Design the body that holds an 80 mm router spindle (5.3 kg) on the front of the vertical slide. A separate cap closes it.

Zero is the slide's front face, on its centre line; y points forward.
- Angle pieces above and below tie the body to the slide at x = ±30. Each is 19 mm wide and reaches to y = 20, with an M5 screw at y = 10. The spindle must pass between them.
- The cap meets the body at y = 84. It is 100 mm wide and 20 mm thick, and its two M5 screws enter the body by 10 mm at x = ±41, half-way up. They are tightened to 2 N m. With a spindle in, the cap stays about 0.4 mm clear of the body, so the whole pull of its screws presses on the spindle.

The cut adds up to 150 N in any direction. The owner slides the spindle in from above and should be able to set its height by hand. We need 600 a year.

The angle pieces decide where the spindle can sit. Their inner front corners lie at x = 20.5, y = 20. With the bore's axis at y = 55 they are √(20.5² + 35²) = 40.6 mm from it, so a 40 mm radius just passes. Any further forward only adds overhang.

The body is milled from 6061-T6 bar, 100 x 84 x 20 mm, to match the cap. The bore is 80.1 mm, a slip fit, with a 1 mm lead-in at the top. That leaves 10 mm of wall at the sides and 15 mm behind. A 60 mm mouth cuts the arms' tips blunt where the bore curves in.

Threads for the cap are 12 mm deep for 10 mm of screw. Two M5 holes at x = ±30 are tapped through and serve the angle pieces on both faces.

At 2 N m each cap screw pulls about 2,000 N. Friction then holds roughly 2 x 4,000 x 0.15 = 1,200 N, against 52 N of weight and 150 N of cut.

The model, in CadQuery:

```python
"""Spindle clamp. Its back lies on y = 0, against the slide's front face."""

import cadquery as cq

M5 = 5
GRID = 20
TRACK = 3 * GRID  # between the left and right screw holes for the angle pieces
CLAMP_W = 100
CLAMP_T = 20
CLAMP_R = 3
CLAMP_BORE = 80.1
CLAMP_LEAD_IN = 1
CLAMP_BORE_Y = 55
CLAMP_SPLIT = 84
CLAMP_MOUTH = 60
CLAMP_SCREW_X = 41
CLAMP_TAP = 12

CLAMP_HOLES = [(s * TRACK / 2, GRID / 2) for s in (-1, 1)]


def spindle_bore():
    """With its lead-in at the top."""
    r = CLAMP_BORE / 2
    return (
        cq.Workplane("XZ")
        .polyline([(0, 0), (r, 0), (r, CLAMP_T - CLAMP_LEAD_IN), (r + CLAMP_LEAD_IN, CLAMP_T), (0, CLAMP_T)])
        .close()
        .revolve(360, (0, 0), (0, 1))
    )


bore = spindle_bore().translate((0, CLAMP_BORE_Y, 0))
mouth = cq.Workplane("XY", origin=(0, CLAMP_BORE_Y, 0)).box(
    CLAMP_MOUTH, CLAMP_BORE, CLAMP_T, centered=(True, False, False)
)
holes = cq.Workplane("XY").pushPoints(CLAMP_HOLES).circle(M5 / 2).extrude(CLAMP_T)
screw_holes = (
    cq.Workplane("XZ", origin=(0, CLAMP_SPLIT, CLAMP_T / 2))
    .pushPoints([(s * CLAMP_SCREW_X, 0) for s in (-1, 1)])
    .circle(M5 / 2)
    .extrude(CLAMP_TAP)
)

clamp = (
    cq.Workplane("XY")
    .box(CLAMP_W, CLAMP_SPLIT, CLAMP_T, centered=(True, False, False))
    .edges("|Z and <Y")
    .fillet(CLAMP_R)
    .cut(bore)
    .cut(mouth)
    .cut(holes)
    .cut(screw_holes)
)

result = clamp
```
